- A stainless post stands in the spray of a wafer grinder and carries a measuring arm. This part covers the post's top.
- It closes the post's threaded hole and sheds falling water away from the post, so that less runs down to the seal at its foot.
- Datum: the post's flat top face, z up.
- Post: 63.5 mm diameter, with a central thread M16 × 2, 20 mm deep.
- Seal at the foot: 87.5 mm across, 255 mm below the datum.
- It must come off by hand when the arm is lifted off.
- Load: its own weight and a hand.
- Deionised water and silicon slurry, hosed daily, at 20 to 25 °C; no metal particles.
- 40 a year.

Acetal takes no harm from pure water, sheds no metal and turns in a stainless thread without seizing. At 40 a year it is turned from rod, with no mould.

The flat underside seats on the post and covers the threaded hole. The rim is 108 mm across, 22 mm outside the post and 10 mm outside the seal, so water drips from its edge instead of following the post. Water that lands on the arm below can still creep inward; the seal has to deal with that.

The top slopes at about 20° near the rim and at 45° toward the middle, so little slurry settles. The cone rises to 36 mm. Wet fingers slide off its 45° slope, so the cap is turned by its rim, which is 4 mm thick and stands far enough outside the post for the fingertips to reach under it.

An M16 stem 16 mm long stays short of the hole's bottom. A 4 mm relief under the head lets the thread run out, so the cap seats flat.

The part in CadQuery (millimetres):

```python
"""Drip cap."""

import cadquery as cq


def thread_relief(d, pitch, z, way):
    """Lets an outside thread run out at z; way is the side of z on which the groove lies."""
    return (
        cq.Workplane("XY", origin=(0, 0, z))
        .circle((d + 2) / 2)
        .circle((d - 1.5 * pitch) / 2)
        .extrude(way * 2 * pitch)
    )


p = (
    cq.Workplane("XZ")
    .polyline([(0, -16), (6.5, -16), (8, -14.5), (8, 0), (54, 0), (54, 4), (26, 14), (4, 36), (0, 36)])
    .close()
    .revolve(360, (0, 0, 0), (0, 1, 0))
    .cut(thread_relief(16, 2, 0, -1))
)

result = p
```
